This inner support carries the moulded tail of a transport robot. Seen from behind, x runs right from the middle and z up from the floor; the outer face lies 281.5 mm behind the wheel axle.

- A battery, 168 mm wide and from z 45 to z 135, slides through and is held by M5 screws at x ±100, z 97. A hatch is screwed on at (±100, 66) and (±100, 128).
- A floor plate at z 45 and a top plate with its underside at z 268 hold the part by M4 screws: the floor plate at x ±100, 269 mm behind the axle, the top plate at x ±55 and ±145, 255 mm behind it.
- Castor wheels below its outer parts rise to z 87.
- Fan, 60 mm, at (85, 200), screws on 50 mm. Speaker at (−85, 200), screws on 32 mm.
- The tail holds 22 mm switches at x ±24 and x 150, z 213. Its screws: (±60, 250), (±160, 250), (±175, 165), (±160, 96).
- M18 range sensors at (±134, 165). Charging leads at (±30, 152), in rubber grommets for 12 mm holes.
- An infrared docking eye at (0, 168), with M3 screws at (±10, 162); its plug passes through the plate behind it.
- 600 a year.

The battery's way divides this plate, so it becomes a portal: an opening 176 mm wide up to z 137, with 4 mm clear on each side of the pack and 2 mm above. Two feet stand on the floor plate, and a flange turns in under the top plate.

DC01 sheet, 2 mm thick, is laser-cut and bent, which puts every hole in place in one setting. Zinc plating protects it. As drawn, the cut edges are left sharp, and a hand meets those round the battery's way when the pack is changed. They must be brushed to a 0.3 mm break before the sheet is bent.

The outer wings stop at z 88, just above the castor wheels' highest point.

Fan, speaker and range sensors get round openings behind the tail's skin. One slot, 84 by 36 mm, passes both middle switches, and a 30 mm hole the third. These holes are larger than the switches because the switches are held by the moulded tail, and the plate must not fight it for their position.

Clinch nuts take the screws of battery, fan, speaker and hatch, so for these no loose nut has to be held on the far side of the sheet.

The model, in CadQuery:

```python
"""Tail plate. The origin lies on the floor under the wheel axle; -y, here named AHEAD, points to the robot's rear."""

import cadquery as cq

SIDES = (1, -1)
FAR = 700  # longer than any piece


def paired(*points):
    """Each point and its mirror image in x."""
    return [(s * x, *rest) for x, *rest in points for s in SIDES]


def corners(w, h, x=0, y=0):
    return [(x + s * w / 2, y + end * h / 2) for end in (-1, 1) for s in SIDES]


REAR_BOSSES = paired((60, 250), (160, 250), (175, 165), (160, 96))
REAR_SONARS = paired((134, 165))
HATCH_SCREWS = paired((100, 66), (100, 128))
CONTACT_X = 30
SWITCHES_X, SWITCHES_Z, DOCK_EYE_Z, SWITCH_HOLE = 24, 213, 168, 22.3  # main switch and reset, 22 mm panel mounting
RELEASE_X = 150
FAN_AT = (85, 200)
SPEAKER_AT = (-85, 200)
SONAR_D = 18
PLATE_T = 2
FLOOR_Z = 45
FOOT_X, FOOT_Y, FOOT_SCREW = (88, 112), 262, (100, 269)
TOP_Z = 273
TOP_T = 5
FRAME_TOP = TOP_Z - TOP_T
BAY_TOP = 137
END_Y = 281.5
END_HALF_W = 190
END_FLANGE = 243
TAIL_WING = 88
END_SCREWS = paired((55, -255), (145, -255))
BATTERY_EAR = (100, 97)
FAN = 60
FAN_PITCH = 50
SPEAKER = 40
SPEAKER_PITCH = 32
EYE_PITCH, EYE_DROP = 20, 6
LEAD_SLOT, LEAD_SLOT_DROP = (16, 9), 4  # an infrared eye's plug passes through it
CLEAR = {3: 3.4, 4: 4.5, 5: 5.5, 6: 6.6, 8: 9}  # clearance holes
CLINCH = {3: (4.2, 6.3, 1.5), 4: (5.4, 7.9, 2), 5: (6.4, 8.7, 2), 6: (8.7, 11, 4)}  # self-clinching nuts: hole, body, height

FOOT_SCREWS = paired((FOOT_SCREW[0], -FOOT_SCREW[1]))


def eye_screws(z):
    return paired((EYE_PITCH / 2, z - EYE_DROP))


def wall():
    """A workplane on the outer face of the end plate, with z as its local y."""
    return cq.Workplane("XZ", origin=(0, -END_Y, 0))


def lead_slot(z):
    """The slot in an end plate behind the eye at height z."""
    return wall().center(0, z - EYE_DROP - LEAD_SLOT_DROP).slot2D(*LEAD_SLOT, 90).extrude(-PLATE_T)


def end_plate(wing):
    """The portal that carries an end cap: feet on the floor plate, a flange under the top plate."""
    t = PLATE_T
    # bent sheet, inside radius t
    sheet = (
        cq.Workplane("YZ")
        .moveTo(-FOOT_Y, FLOOR_Z)
        .lineTo(-END_Y + 2 * t, FLOOR_Z)
        .tangentArcPoint((-END_Y, FLOOR_Z + 2 * t), relative=False)
        .lineTo(-END_Y, FRAME_TOP - 2 * t)
        .tangentArcPoint((-END_Y + 2 * t, FRAME_TOP), relative=False)
        .lineTo(-END_FLANGE, FRAME_TOP)
        .lineTo(-END_FLANGE, FRAME_TOP - t)
        .lineTo(-END_Y + 2 * t, FRAME_TOP - t)
        .tangentArcPoint((-END_Y + t, FRAME_TOP - 2 * t), relative=False)
        .lineTo(-END_Y + t, FLOOR_Z + 2 * t)
        .tangentArcPoint((-END_Y + 2 * t, FLOOR_Z + t), relative=False)
        .lineTo(-FOOT_Y, FLOOR_Z + t)
        .close()
        .extrude(END_HALF_W + t, both=True)
    )
    half = [(FOOT_X[0], BAY_TOP), (FOOT_X[0], 0), (FOOT_X[1], 0), (FOOT_X[1], wing), (END_HALF_W, wing), (END_HALF_W, FRAME_TOP + t)]
    outline = (
        cq.Workplane("XZ")
        .polyline(half + [(-x, z) for x, z in half[::-1]])
        .close()
        .extrude(FAR)
        .edges("|Y")
        .filter(lambda e: abs(e.Center().z - BAY_TOP) < 0.01)
        .fillet(2)
        .edges("|Y")
        .filter(lambda e: abs(e.Center().z - wing) < 0.01)
        .fillet(6)
    )
    flange_holes = cq.Workplane("XY", origin=(0, 0, FRAME_TOP)).pushPoints(END_SCREWS).circle(CLINCH[4][0] / 2).extrude(-t)
    foot_holes = cq.Workplane("XY", origin=(0, 0, FLOOR_Z)).pushPoints(FOOT_SCREWS).circle(CLINCH[4][0] / 2).extrude(t)
    return sheet.intersect(outline).cut(flange_holes).cut(foot_holes)


FAN_SCREWS, SPEAKER_SCREWS = corners(FAN_PITCH, FAN_PITCH, *FAN_AT), corners(SPEAKER_PITCH, SPEAKER_PITCH, *SPEAKER_AT)
BATTERY_SCREWS = paired(BATTERY_EAR)
TAIL_NUTS = ((CLINCH[3][0], SPEAKER_SCREWS), (CLINCH[4][0], HATCH_SCREWS + FAN_SCREWS), (CLINCH[5][0], BATTERY_SCREWS))
CONTACT_WAYS, CONTACT_WAY_D = paired((CONTACT_X, 152)), 12  # where the charging leads pass the tail plate

plate = end_plate(TAIL_WING)
plate = plate.cut(wall().center(0, SWITCHES_Z).slot2D(2 * SWITCHES_X + 36, 36).extrude(-PLATE_T))
plate = plate.cut(lead_slot(DOCK_EYE_Z))
plain = ((4, REAR_BOSSES), (CLEAR[3], eye_screws(DOCK_EYE_Z)), (SONAR_D + 0.3, REAR_SONARS), (FAN - 3, [FAN_AT]), (SPEAKER - 5, [SPEAKER_AT]), (CONTACT_WAY_D, CONTACT_WAYS),
         (SWITCH_HOLE + 8, [(RELEASE_X, SWITCHES_Z)]))
for d, points in plain + TAIL_NUTS:
    plate = plate.cut(wall().pushPoints(points).circle(d / 2).extrude(-PLATE_T))

result = plate
```
